At the rear of a robot's base, all cables from the cabinet are plugged in and pass on into the machine. They need a closed housing there, IP64. The datum is the centre of the base's machined face, 200 mm wide, 150 mm high and upright.

- Four M8 threads at 174 x 124 mm hold the housing. An M8 earth stud goes in 64 mm above the centre.
- A bundle, 26 mm across, enters at the centre through an entry flange 78 mm across, with four M5 screws on a 64 mm circle.
- An earth terminal block, 28 x 98 mm and 24 mm high, has two M5 screws 82 mm apart.
- A removable flat lid carries a heavy-duty socket (cut-out 112 x 36 mm) and an M23 socket, which reach up to 14 mm inward.
- The wires need slack inside, so that the lid comes 250 mm off and turns over.
- Depth from the face: at most 200 mm.
- 1,000 a year.

The slack decides the size. The heavy wires have to lie in a wide loop beside and behind the sockets, so the box is 370 mm wide, 214 mm high and 180 mm deep.

It is sand cast in A356 as one tub with 5 mm walls, a 6 mm floor and 1.5° of draft, open toward the lid. One casting has no seams to seal, and its six posts for the lid's M5 screws grow out of the walls. The two middle posts halve the long sides, so that a soft gasket stays pressed there.

Only rim and underside are faced. In the floor are a 46 mm way for the bundle with its four M5 threads, four 9 mm holes for the base's screws, and two M5 threads for the terminal block, 135 mm to one side and out of the bundle's way. These two come out in the open, beside the base's face, so their screws are set in thread locker, which seals them too.

A fifth 9 mm hole takes the earth stud, clear of the upper middle post.

The part in build123d (millimetres):

```python
"""Connector box. The origin is the centre of the base's face; Z runs out from it to the lid, and Y points down."""

import math
from functools import cache
from typing import NamedTuple
from build123d import *

STOCK = 3  # machining stock on castings
DRAFT = 1.5
LEAD = 0.5
PITCH = {3: 0.5, 4: 0.7, 5: 0.8, 6: 1, 8: 1.25, 10: 1.5, 12: 1.75, 16: 2, 20: 2.5}
TAP_DRILL = {3: 2.5, 4: 3.3, 5: 4.2, 6: 5, 8: 6.8, 10: 8.5, 12: 10.2, 16: 14, 20: 17.5}
CLEAR = {3: 3.4, 4: 4.5, 5: 5.5, 6: 6.6, 8: 9, 10: 11, 12: 13.5, 16: 17.5, 20: 22}
DRILL_POINT = 140


def top(z, x=0, y=0):
    return Plane((x, y, z), (1, 0, 0), (0, 0, 1))


def bottom(z, x=0, y=0):
    return Plane((x, y, z), (1, 0, 0), (0, 0, -1))


def polar(r, angle):
    return r * math.cos(math.radians(angle)), r * math.sin(math.radians(angle))


def ring(circle, count):
    """A bolt circle that straddles its plane's X axis."""
    return tuple(polar(circle / 2, (k + 0.5) * 360 / count) for k in range(count))


def grid(length, width, x=0, y=0):
    return tuple((x + i * length / 2, y + j * width / 2) for i, j in ((1, 1), (-1, 1), (-1, -1), (1, -1)))


def shifted(plane, x, y=0, z=0):
    return Plane(plane.from_local_coords((x, y, z)), plane.x_dir, plane.z_dir)


class Land(NamedTuple):
    """A round face, cut down to its plane from as much as 'over' above it."""
    plane: Plane
    d: float
    inner: float = 0
    over: float = 6


class Flat(NamedTuple):
    """A pad or rim, cut down to its plane."""
    plane: Plane
    length: float
    width: float
    over: float = 6


class Bore(NamedTuple):
    """A round seat under its plane; 'cored' is the hole that is there before."""
    plane: Plane
    d: float
    depth: float
    cored: float = 0
    lead: float = LEAD


class Holes(NamedTuple):
    plane: Plane
    spots: tuple
    d: float
    depth: float
    through: bool = True
    point: float = DRILL_POINT


class Taps(NamedTuple):
    """Metric threads, coarse unless a fine pitch is given; blind ones are drilled three pitches deeper."""
    plane: Plane
    spots: tuple
    d: float
    depth: float
    through: bool = False
    fine: float = 0
    point: float = DRILL_POINT

    @property
    def pitch(self):
        return self.fine or PITCH[self.d]

    @property
    def core(self):
        return self.d - self.fine if self.fine else TAP_DRILL[self.d]


def trace(points):
    """Lines and arcs round an outline. A third number rounds that corner, or chamfers it if negative."""
    path = []
    for before, (x, y, *size), after in zip([points[-1], *points], points, [*points[1:], points[0]]):
        at = Vector(x, y)
        a, b = (Vector(*before[:2]) - at).normalized(), (Vector(*after[:2]) - at).normalized()
        half = math.radians(a.get_angle(b)) / 2
        if not size or not size[0]:
            path.append((at, None))
        elif size[0] < 0:
            path += [(at - a * size[0], None), (at - b * size[0], None)]
        else:
            leg, sag = size[0] / math.tan(half), size[0] / math.sin(half) - size[0]
            path += [(at + a * leg, None), (at + b * leg, at + (a + b).normalized() * sag)]
    return [(p, q, via) for (p, _), (q, via) in zip([path[-1], *path], path) if (q - p).length > 1e-6]


def anticlockwise(points):
    return list(points if sum(a[0] * b[1] - a[1] * b[0] for a, b in zip(points, [*points[1:], points[0]])) > 0 else points[::-1])


def outline(points):
    return Face(Wire([Edge.make_three_point_arc(p, via, q) if via else Edge.make_line(p, q) for p, q, via in trace(anticlockwise(points))]))


def oblong(length, width, r, x=0, y=0):
    return [(*spot, r) for spot in grid(length, width, x, y)]


def spun(section, plane=Plane.XY):
    """A half section of (radius, height), revolved about the plane's axis."""
    return Solid.revolve(Plane.XZ * outline(section), 360, Axis.Z).moved(plane.location)


def prism(points, plane, height, draft=0):
    """An outline, extruded from its plane; draft leans its sides in."""
    face = outline(points)
    solid = Solid.extrude_taper(face, (0, 0, height), draft) if draft else Solid.extrude(face, (0, 0, height))
    return solid.moved(plane.location)


def block(points, plane, height, draft=0, mode=Mode.ADD):
    add(prism(points, plane, height, draft), mode=mode)


def sleeve(bore, d, low, high, lead=0):
    """Half section of a plain ring or disc."""
    inner = -lead if bore else 0
    return [(bore / 2, low, inner), (d / 2, low, -lead), (d / 2, high, -lead), (bore / 2, high, inner)]


def face_off(*faces):
    add([spun(sleeve(f.inner, f.d, 0, f.over), f.plane) if isinstance(f, Land) else prism(grid(f.length, f.width), f.plane, f.over) for f in faces], mode=Mode.SUBTRACT)


def bore(*seats):
    def mouth(r, lead):
        return [(r, -lead), (r + lead, 0), (r + lead, 0.01), (0, 0.01)] if lead else [(r, 0.01), (0, 0.01)]
    add([spun([(0, -s.depth), (s.d / 2, -s.depth), *mouth(s.d / 2, s.lead)], s.plane) for s in seats], mode=Mode.SUBTRACT)


def drilled_depth(holes):
    return holes.depth + (3 * holes.pitch if isinstance(holes, Taps) and not holes.through else 0)


def drill(*patterns):
    tools = []
    for p in patterns:
        r, deep = (p.core if isinstance(p, Taps) else p.d) / 2, drilled_depth(p)
        tip = [(0, -deep)] if p.through else [(0, -deep - r / math.tan(math.radians(p.point / 2))), (r, -deep)]
        step = [(r, -p.depth)] if deep > p.depth else []
        section = list(dict.fromkeys([*tip, *step, (p.d / 2, -p.depth), (p.d / 2, 1), (0, 1)]))
        tools += [spun(section, shifted(p.plane, *spot)) for spot in p.spots]
    add(tools, mode=Mode.SUBTRACT)


NECK_WIDTH = 200
NECK_HIGH = 150
NECK_WALL = 22
NECK_SPOTS = grid(NECK_WIDTH - NECK_WALL - 4, NECK_HIGH - NECK_WALL - 4)
EARTH_SPOT = (0, NECK_WALL / 2 - NECK_HIGH / 2)


class Tub(NamedTuple):
    """A cast box with a flat lid. Z = 0 is its underside."""
    length: float
    width: float
    high: float
    wall: float = 5
    floor: float = 6
    post: float = 18

    @property
    def long(self):
        """A long box has a screw in the middle of each long side too."""
        return self.length > 250

    @property
    def lid_spots(self):
        return (*grid(self.length - self.post, self.width - self.post), *((0, side * (self.width - self.post) / 2) for side in (1, -1) if self.long))


CONNECTOR_BOX = Tub(370, 214, 180)
EARTH_BLOCK_X = -135
EARTH_BLOCK_SPOTS = ((0, -41), (0, 41))
GLAND_WAY = 46
GLAND_SPOTS = ring(64, 4)


def tub_outside(tub):
    lean = (tub.high + STOCK) * math.tan(math.radians(DRAFT))
    with BuildPart() as box:
        block(oblong(tub.length + 0.2, tub.width + 0.2, 8 + lean), bottom(tub.high + STOCK), tub.high + 2 * STOCK, DRAFT)
    return box.part


def tub_room(tub):
    """The inside, with a post for each of the lid's screws."""
    def edge(lean):
        x, y, post, points = tub.length / 2 - tub.wall - lean, tub.width / 2 - tub.wall - lean, tub.post - tub.wall + 3, []
        for i, j, flip in ((1, 1, 1), (-1, 1, -1), (-1, -1, 1), (1, -1, -1)):
            points += [(i * x, j * (y - post), 6), (i * (x - post), j * (y - post), 5), (i * (x - post), j * y, 6)][::flip]
            points += [(i * u * (9 + lean), j * (y - v * post), r) for u, v, r in ((1, 0, 6), (1, 1, 5), (-1, 1, 5), (-1, 0, 6)) if tub.long and flip > 0]
        return outline(points).outer_wire()
    high = tub.high + STOCK + 1
    return Solid.make_loft([top(tub.floor) * edge((high - tub.floor) * math.tan(math.radians(DRAFT))), top(high) * edge(0)], True)


def tub_faces(tub):
    """Rim, underside and the lid's threads."""
    return Flat(top(tub.high), tub.length + 6, tub.width + 14), Flat(bottom(0), tub.length + 6, tub.width + 14), Taps(top(tub.high), tub.lid_spots, 5, 13)


CONNECTOR_BOX_HOLES = Holes(bottom(0), NECK_SPOTS, CLEAR[8], CONNECTOR_BOX.floor + 1)
CONNECTOR_BOX_WAY = Bore(bottom(0), GLAND_WAY, CONNECTOR_BOX.floor + 1)
CONNECTOR_BOX_EARTH_WAY = Holes(bottom(0), ((EARTH_SPOT[0], -EARTH_SPOT[1]),), CLEAR[8], CONNECTOR_BOX.floor + 1)  # the earth stud clamps the box on a face left bare
CONNECTOR_BOX_TAPS = Taps(bottom(0), (*GLAND_SPOTS, *((EARTH_BLOCK_X, y) for _, y in EARTH_BLOCK_SPOTS)), 5, CONNECTOR_BOX.floor + 1, True)


@cache
def connector_box_casting():
    with BuildPart() as box:
        add(tub_outside(CONNECTOR_BOX))
        add(tub_room(CONNECTOR_BOX), mode=Mode.SUBTRACT)
    return box.part


@cache
def make_connector_box():
    *faces, lid_taps = tub_faces(CONNECTOR_BOX)
    with BuildPart() as box:
        add(connector_box_casting())
        face_off(*faces)
        bore(CONNECTOR_BOX_WAY)
        drill(lid_taps, CONNECTOR_BOX_HOLES, CONNECTOR_BOX_EARTH_WAY, CONNECTOR_BOX_TAPS)
    return box.part


result = make_connector_box()
```
